- Carries a servo motor's torque down to the large gear that turns a robot's swivel. It must lift out with the motor.
- Depths below the motor's mounting face:
  - Motor shaft: Ø28, shoulder at 8, end at 60. It has an 8 × 7 × 32 key and an M12 centre thread, used with a 35 mm washer.
  - Support bearing 6010 (50 × 80 × 16), from 169 to 185, free to slide in a Ø80 housing bore.
  - Pocket below the bearing: Ø77, floor at 235.
  - Mating gear: module 2.5, 132 teeth, 20°, from 210 to 232, axis 200 mm away. Total backlash is 0.2 mm.
- Torque: 22 N m rated, 55 N m peak. Speed: up to 3,500 rpm, both directions.
- Runs in grease at the toothed end.
- Quantity: 300 a year.

A 200 mm centre distance at module 2.5 needs 160 teeth in all, so the pinion has 28. Its tip diameter is 75 mm, which passes both the 77 mm pocket and the 80 mm bearing bore when the motor is lifted.

It is one 225 mm piece of 16MnCr5, turned, hobbed and broached. The teeth are case-hardened, and the bore and bearing seat ground. The teeth are 24 mm wide and overlap the gear by 1 mm at each end. A Ø56 shoulder carries the bearing's inner ring on a 50.02 mm seat.

The upper 54 mm is bored 28 mm and keyed. Below that the bore opens to 40 mm, so washer and M12 screw go in from the toothed end. The hub ends 2 mm past the shaft, so the screw pulls the pinion against the shaft's shoulder. The 49.5/40 mm stem sees only about 4 MPa of shear at 55 N m.

The part in CadQuery (millimetres):

```python
"""Swivel pinion. z = 0 is its toothed end, 233 mm below the motor's mounting face, and z runs up toward the motor."""

import math
import cadquery as cq

TIGHT = 0.02  # pressed hubs and bearings of 40 bore and more, on the shaft
BACKLASH = 0.2  # takes up the hardening distortion of hobbed flanks, which are lapped in and not ground


def polar(r, degrees):
    return r * math.cos(math.radians(degrees)), r * math.sin(math.radians(degrees))


def tooth_flank(module, count):
    """(radius, half the tooth's angle) from the root to just past the tip."""
    pitch, pressure = module * count / 2, math.radians(20)
    base, involute = pitch * math.cos(pressure), lambda a: math.tan(a) - a
    half = (math.pi * module / 2 - BACKLASH / 2) / (2 * pitch) + involute(pressure)
    radii = [pitch + module * h for h in (-1.25, -0.8, -0.35, 0.1, 0.6, 1.1)]
    return [(r, math.degrees(half - involute(math.acos(min(1, base / r))))) for r in radii]


def tooth_gaps(module, count, height):
    """The gaps between involute spur teeth, 20 degrees, with one tooth on +X."""
    flank, pitch = tooth_flank(module, count), 360 / count
    root, root_angle = flank[0]
    gaps = cq.Workplane("XY").circle(module * (count + 2) / 2 + 5).moveTo(*polar(root, -root_angle))
    for k in range(count):
        turn = k * pitch
        rise = [polar(r, turn - a) for r, a in flank]
        fall = [polar(r, turn + a) for r, a in reversed(flank)]
        gaps = gaps.spline(rise[1:], includeCurrent=True).lineTo(*fall[0]).spline(fall[1:], includeCurrent=True)
        if k < count - 1:
            gaps = gaps.lineTo(*polar(root, turn + pitch - root_angle))
    return gaps.close().extrude(height)


TABLE_TOP = 350
MODULE, TEETH, TEETH_END = 2.5, 28, 24
S_MOTOR_Z = 530
CENTRE_GEAR_Z = 298
PINION_Z, PINION_HUB = CENTRE_GEAR_Z - 1, 54
PINION_LENGTH = S_MOTOR_Z - 8 - PINION_Z
HUB_START = PINION_LENGTH - PINION_HUB
SHOULDER = TABLE_TOP - 5 - PINION_Z
SEAT_END = TABLE_TOP + 15 - PINION_Z

TIP_R = MODULE * (TEETH + 2) / 2
COLLAR_R = 56 / 2
SEAT_R = (50 + TIGHT) / 2
SHAFT_R = 49.5 / 2
BORE_R = 40 / 2
STUB_R = 28 / 2
KEY_WIDTH, KEY_DEPTH = 8, 3.3  # DIN 6885
CHAMFER = 0.5
SEAT_CHAMFER = 2 * (SEAT_R - SHAFT_R) / 5

# turned blank
blank = (
    cq.Workplane("XZ")
    .polyline([
        # outside
        (TIP_R - CHAMFER, 0),
        (TIP_R, CHAMFER),
        (TIP_R, TEETH_END - CHAMFER),
        (TIP_R - CHAMFER, TEETH_END),
        (COLLAR_R, TEETH_END),
        (COLLAR_R, SHOULDER - CHAMFER),
        (COLLAR_R - CHAMFER, SHOULDER),
        (SEAT_R, SHOULDER),
        (SEAT_R, SEAT_END - SEAT_CHAMFER),
        (SEAT_R - SEAT_CHAMFER, SEAT_END),
        (SHAFT_R, SEAT_END),
        (SHAFT_R, PINION_LENGTH - CHAMFER),
        (SHAFT_R - CHAMFER, PINION_LENGTH),
        # bore
        (STUB_R + CHAMFER, PINION_LENGTH),
        (STUB_R, PINION_LENGTH - CHAMFER),
        (STUB_R, HUB_START),
        (BORE_R, HUB_START),
        (BORE_R, CHAMFER),
        (BORE_R + CHAMFER, 0),
    ])
    .close()
    .revolve(360, (0, 0, 0), (0, 1, 0))
)

# broached keyway on the +X side of the bore
keyway = (
    cq.Workplane("XY", origin=(0, 0, HUB_START))
    .box(STUB_R + KEY_DEPTH, KEY_WIDTH, PINION_HUB, centered=(False, True, False))
)

result = blank.cut(tooth_gaps(MODULE, TEETH, TEETH_END)).cut(keyway)
```
